In a small walking toy, this piece closes the top of the box round the gear motor and takes part of its torque. Measured from the shaft axis, the gearbox reaches 11.25 mm up, 26.3 mm forward and 11.3 mm back, with its rear corners rounded at 5 mm. A strap 5.4 mm wide rises to 12.15 mm, from 14 to 53 mm forward. Side plates stand 16.5 mm either side of the middle, 2.5 mm thick, with slots 7.9 x 2.4 mm centred 12.65 mm up, 16 and 37 mm forward. Two upright cheeks, 2.5 mm thick and centred 10.8 mm off the middle, have tongues 7 mm long at 14 mm forward and 2 mm back. A deck lies above, its underside at 13.9 mm. Discs of 10.5 mm radius turn on the shaft beside the plates. Stall torque is 40 N mm; 20,000 a year, used indoors.

The piece must sit just over the gearbox and fill the height up to the deck. Plywood of 2.5 mm, laser-cut, does both: its underside is at 11.4 mm, 0.15 mm above the gearbox, and its top meets the deck. The turning discs pass 0.9 mm below it.

The rib is 33 mm wide and runs from 44 mm ahead of the shaft to 8 mm behind. That covers the gearbox's flat side, about 31 mm long, so the stall torque presses with only 40 / 31 = 1.3 N.

Four tabs, 8 mm long, reach through the side plates and end flush outside. Four slots of 6.9 x 2.4 mm grip the cheeks' tongues with 0.1 mm of squeeze.

The strap stands higher than the rib's underside. A window 6 mm wide, open at the front and ending 13 mm ahead of the shaft, lets it through.

CAD program (FreeCAD, mm):

```python
"""Upper rib. x runs backward from the shaft axis; z = 0 is the middle of the sheet, 12.65 mm above that axis."""

import FreeCAD as App
import Part
from FreeCAD import Vector

T = 2.5
GRIP = 0.1  # a slot is this much smaller than its tab
SLIP = 0.3  # play round a piece that is only trapped
TAB = 8  # tabs of the body
TT_T = 18.8  # gearbox thickness
SHOULDER_Y = 21.5  # from the middle to one sheet thickness outside the side plates
OUTER = SHOULDER_Y - T  # faces of the side plates
INNER = OUTER - T
RIB_REAR = 8
UPPER_RIB_FRONT, UPPER_RIB_TABS = -44, (-37, -16)
STRAP_WINDOW = (-54, -13, 6)  # from, to, width
CHEEK_Y = (TT_T + SLIP + T) / 2
CHEEK_TABS = (-14, 2)
CHEEK_TAB = 7


def block(length, width, x, y):
    """A block as thick as the sheet, centred on (x, y, 0)."""
    return Part.makeBox(length, width, T, Vector(x - length / 2, y - width / 2, -T / 2))


def mortise(length, x, y):
    """The slot for a tab, along x."""
    return block(length - GRIP, T - GRIP, x, y)


def tabbed_strip(front, rear, tabs):
    """A floor between the side plates, with its tabs."""
    strip = block(rear - front, 2 * INNER, (front + rear) / 2, 0)
    return strip.fuse([block(TAB, 2 * OUTER, u, 0) for u in tabs]).removeSplitter()


def motor_rib(front, tabs):
    """A rib with slots for the cheeks and a window for the motor's strap."""
    start, end, width = STRAP_WINDOW
    window = block(end - start, width, (start + end) / 2, 0)
    window = window.makeFillet(0.5, [e for e in window.Edges if e.BoundBox.ZLength > T / 2])
    slots = [mortise(CHEEK_TAB, u, side * CHEEK_Y) for u in CHEEK_TABS for side in (-1, 1)]
    return tabbed_strip(front, RIB_REAR, tabs).cut(slots + [window])


result = motor_rib(UPPER_RIB_FRONT, UPPER_RIB_TABS)
Part.show(result)
```
